A patrol robot's battery slides out through an opening in its flat tail wall. Design the cover for that opening; 100 are needed each year.

- The opening is 336 mm wide and 136 mm high; its centre is the datum.
- The wall is 2 mm sheet and stays flat and clear for 205 mm to each side, 98 mm below and 117 mm above the datum.
- A flat rubber gasket, 2 mm thick and squeezed to 1.7 mm, goes between cover and wall. Rain and hose spray must stay out.
- Four ultrasonic sensors look backward through the cover, 124 and 150 mm either side and 48 mm below the datum. Each has an M18 body, a 22 mm front rim and a 24 mm ring nut behind.
- A technician opens it outdoors with one hand tool.
- The battery doesn't press on it.

With no load but the gasket, a flat laser-cut sheet is enough, and it needs no tool and no bend. I take 2 mm 5052, painted.

The cover laps the opening by 18 mm all round, which makes it 372 x 172 mm with 8 mm corners. That gives the gasket a broad face and stays inside the flat part of the wall. Twelve M4 holes lie in the middle of the lap, 9 mm from the edge, so each screw pulls in line with the rubber. Five along each long side stand 88.5 mm apart, and one in the middle of each short side leaves 77 mm. With screws at the corners alone, 354 mm of thin sheet would have to hold the gasket down by its own stiffness.

Even 177 mm, with one screw in the middle of each long side, is too far. Solid rubber squeezed by 0.3 mm pushes back with at least 0.4 MPa, or 7.2 N per mm along the 18 mm lap, and that would bow a strip half the cover's height by 9.5 mm. The gasket would lie loose between screws, and hose spray would get in. Closer screws alone don't cure that: over 88.5 mm, solid rubber still bows the strip by 0.7 mm. So I ask the gasket's designer for soft closed-cell sponge rubber, still 2 mm thick. That pushes back with about 0.02 MPa, and over 88.5 mm even the lap alone then bows at most 0.17 mm, so the gasket stays squeezed all the way round. But that is only 30 N for each of the twelve screws, too little to stop them at 1.7 mm, so each has a metal spacer of that thickness round it, 8 mm across, in a snug hole in the gasket. Of the wall's designer I ask twelve M4 threads to match: 77 mm above and below the datum, at 0, 88.5 and 177 mm to each side, and level with it at 177 mm to each side.

The sensor holes are 18.4 mm. The outermost nuts reach 162 mm from the centre and the opening 168 mm, so sensors and nuts stay on the cover and pass through the opening with it. Spray could still creep in round the sensors and down the screws, so each sensor's rim sits on a bead of sealant and each screw head on a sealing washer.

The part in CadQuery (millimetres):

```python
"""Battery door, drawn in its place on the robot.

The origin lies on the floor under the middle of the drive axle; +x is the robot's left, +y points backward and z up.
The datum, the opening's centre on the wall's outer face, is at (0, 532, 326)."""

import cadquery as cq

SIDES = (1, -1)  # left, right
CLEAR = {3: 3.4, 4: 4.5, 5: 5.5, 6: 6.6, 8: 9, 10: 11}
GASKET_SET = 1.7
SKIN = 2
TAIL_Y = 532
SONAR_D = 18
SONAR_PITCH = 26
WINDOW_HALF, WINDOW_Z, DOOR_LAP = 168, (258, 394), 18  # for the battery

DOOR_Y, DOOR_Z = TAIL_Y + GASKET_SET + SKIN, sum(WINDOW_Z) / 2
DOOR_SIZE = (2 * (WINDOW_HALF + DOOR_LAP), WINDOW_Z[1] - WINDOW_Z[0] + 2 * DOOR_LAP)
# At most 88.5 apart, so that the sponge gasket stays squeezed between them
DOOR_SCREWS = [(i * (DOOR_SIZE[0] - DOOR_LAP) / 2, s * (DOOR_SIZE[1] - DOOR_LAP) / 2) for i in (1, 0.5, 0, -0.5, -1) for s in SIDES]
DOOR_SCREWS += [(s * (DOOR_SIZE[0] - DOOR_LAP) / 2, 0) for s in SIDES]
TAIL_SONARS = [(s * (124 + k * SONAR_PITCH), 278 - DOOR_Z) for s in SIDES for k in (0, 1)]

door = (
    cq.Workplane("XZ", origin=(0, DOOR_Y, DOOR_Z))
    .rect(*DOOR_SIZE)
    .extrude(SKIN)
    .edges("|Y")
    .fillet(8)
)
holes = (
    cq.Workplane("XZ", origin=(0, DOOR_Y, DOOR_Z))
    .pushPoints(DOOR_SCREWS)
    .circle(CLEAR[4] / 2)
    .extrude(SKIN)
    .pushPoints(TAIL_SONARS)
    .circle((SONAR_D + 0.4) / 2)  # sealed under the sensors' rims
    .extrude(SKIN)
)

result = door.cut(holes)
```
